Under the floor of a drive cage, fans would draw air in through the floor's guide openings and through the gap below the cage, past the drives. This part covers the openings and screens the gap, on 20,000 cages a year. Measured from the middle of the floor's front edge and from its underside, the openings reach x = ±69 and y = 123. Two round ones, 13.6 mm across, at (-35, 35.3) and (35, 113.7), can locate the part. Rivets at x = 0 and ±35, y = 10, and at x = 0, y = 134, are set from below afterwards with a tool nose 11 mm wide. The chassis face stands at y = 2.5; behind it the tunnel's floor is 2.5 mm down, and in front of it there is free room below.

With 2.5 mm under the floor, a flat sheet of 1 mm fits and leaves 1.5 mm for sliding in. Galvanised steel matches the floor and spot welds to it; a progressive die cuts and folds the piece.

The sheet is 140.6 mm wide and runs back to y = 150, so it covers all the guide openings. At the front a lip, 131 mm wide, turns down to 4.5 mm below the floor's underside. It stands ahead of the chassis face and laps 2 mm over the tunnel's sill, so air reaches the gap mainly through a 1.5 mm slit behind the lip and at the corners.

Two round half-shears, 13.5 mm across and 0.6 high, enter the 13.6 mm openings and hold the plate in place for welding without a fixture. Four 12 mm holes let the riveter's nose through to the floor.

The part in OpenSCAD (millimetres):

```openscad
// Base plate. Heights run from the floor's upper face, 1 mm above its underside.

$fn = 96;

T = 1;  // thickness
R = 1;  // inside radius
BEND = R + T;
SIDES = [-1, 1];
PITCH = 35;
LINES = [-PITCH, 0, PITCH];
LANE = 20.4;  // between the upright guides of a carrier's runner, centred on its bay
GUIDE_YS = [46, 103];
OVAL_L = 36;
OVAL_W = PITCH - LANE;
COLLARS = [for (x = LINES, y = GUIDE_YS, end = SIDES) [x, y + end * (OVAL_L - OVAL_W) / 2]];
BRIDGE_Y = 10;
POST_Y = 134;  // rivets of the rear post
FEET = concat([for (x = LINES) [x, BRIDGE_Y]], [[0, POST_Y]]);
PEG_H = 0.6;  // half-shears locate what is welded to the shell
PEG_PLAY = 0.1;
BASE_X = 70.3;
BASE_D = 150;
SKIRT_W = 131;
SKIRT_H = 5.5;
ACCESS_D = 12;  // way in for the riveter
BASE_PEG_D = OVAL_W - T - PEG_PLAY;
BASE_PEGS = [COLLARS[0], COLLARS[len(COLLARS) - 1]];  // they enter two of the floor's collars
eps = 0.01;

// Upright cylinders standing at height z.
module discs(d, points, z, height) {
    for (p = points)
        translate([p[0], p[1], z])
            cylinder(d = d, h = height);
}

// section of the skirt, y to the right and z up
module skirt_profile() {
    step = 360 / $fn;
    polygon(concat(
        [[BEND + T, -T]],
        [for (a = [90 : step : 180]) [BEND + BEND * cos(a), -T - BEND + BEND * sin(a)]],
        [[0, -SKIRT_H], [T, -SKIRT_H]],
        [for (a = [180 : -step : 90]) [BEND + R * cos(a), -T - BEND + R * sin(a)]],
        [[BEND + T, -2 * T]]
    ));
}

// front view of the skirt, with its lower corners rounded
module skirt_outline() {
    hull() {
        for (side = SIDES)
            translate([side * (SKIRT_W / 2 - BEND), BEND - SKIRT_H])
                circle(r = BEND);
        translate([-SKIRT_W / 2, -T])
            square([SKIRT_W, T]);
    }
}

// skirt, folded down from the front edge
module skirt() {
    intersection() {
        rotate([90, 0, 90])
            linear_extrude(SKIRT_W + 2, center = true)
                skirt_profile();
        translate([0, BEND + T + 1, 0])
            rotate([90, 0, 0])
                linear_extrude(BEND + T + 2)
                    skirt_outline();
    }
}

module sheet() {
    translate([0, (BEND + BASE_D) / 2, -2 * T])
        linear_extrude(T)
            offset(r = BEND)
                offset(delta = -BEND)
                    square([2 * BASE_X, BASE_D - BEND], center = true);
}

module plate() {
    difference() {
        union() {
            sheet();
            skirt();
            // pegs, raised out of the sheet's face and hollowed from behind
            discs(BASE_PEG_D, BASE_PEGS, -T - eps, PEG_H + eps);
        }
        discs(ACCESS_D, FEET, -3 * T, 3 * T);
        discs(BASE_PEG_D, BASE_PEGS, -2 * T - eps, PEG_H + eps);
    }
}

plate();
```
